Design the foremost board of a milling table. It fills a space 434 mm wide between two side walls and 50 mm deep, from the machine's front plate back to an aluminium clamping strip.

It rests on a ledge at each side, 22 mm below the table surface, and must finish level with that surface. An M6 nut waits in each ledge, 208 mm from the middle and 25 mm behind the front plate. The strip has a wing, 6 mm wide and 3 mm thick, that lies on the ledges under this board's rear edge; the board must hold it down.

Work can put 200 N on the middle of the board. Cutters will sometimes run into it, so customers must be able to replace it cheaply. Indoor use; 500 a year plus spares.

A board that gets cut into should be cheap and kind to cutters, so it is routed from 22 mm MDF and painted. It measures 433.6 x 49.6 mm, which leaves 0.2 mm at each edge.

A rebate 6 mm wide and 2.8 mm high under the rear edge sits on the strip's wing, and clamps it to the ledges with the same two screws. These pass 6.6 mm holes, and counterbores 11.5 mm wide and 6.5 mm deep sink their 6 mm heads below the surface. A rebate just as high as the wing is thick would leave nothing to press with, so this one is 0.2 mm lower. That lifts the rear edge by about 0.2 mm at most.

With 200 N at mid-span the bending stress is at most 200 x 416 / 4 / (43.6 x 22² / 6) = 5.9 MPa, low for MDF. Stiffness is the weak side. Alone the board would sag about 2.4 mm; the strip's wing carries part of the load, but heavy work belongs further back on the table.

The model, in CadQuery:

```python
"""Front panel. The origin is the middle of its underside, 25 mm behind the front plate; +Y points to the rear and +Z up."""

import cadquery as cq

CLEAR = {2: 2.4, 3: 3.4, 4: 4.5, 5: 5.5, 6: 6.6}
BEAM_IN = 217
LEDGE_X = 208
FRONT_PANEL_W = 50
PANEL_T = 22
TABLE_GAP = 0.2
PANEL_L = 2 * (BEAM_IN - TABLE_GAP)
PANEL_SEAT_D = 11.5
PANEL_SEAT_H = 6.5
WING_W, WING_T = 6, 3
WING_NIP = 0.2  # the rebate is so much lower than the wing is thick, and presses it onto the ledges

PANEL_HOLES = [(-LEDGE_X, 0), (LEDGE_X, 0)]
width = FRONT_PANEL_W

half = width / 2 - TABLE_GAP
board = cq.Workplane("XY").rect(PANEL_L, 2 * half).extrude(PANEL_T)

# the rebate under the rear edge, for the strip's wing
rebate = (
    cq.Workplane("XY")
    .center(0, half - WING_W / 2)
    .rect(PANEL_L, WING_W)
    .extrude(WING_T - WING_NIP)
)
board = board.cut(rebate)

board = (
    board.faces(">Z")
    .workplane(origin=(0, 0, PANEL_T))
    .pushPoints(PANEL_HOLES)
    .cboreHole(CLEAR[6], PANEL_SEAT_D, PANEL_SEAT_H)
)

result = board
```
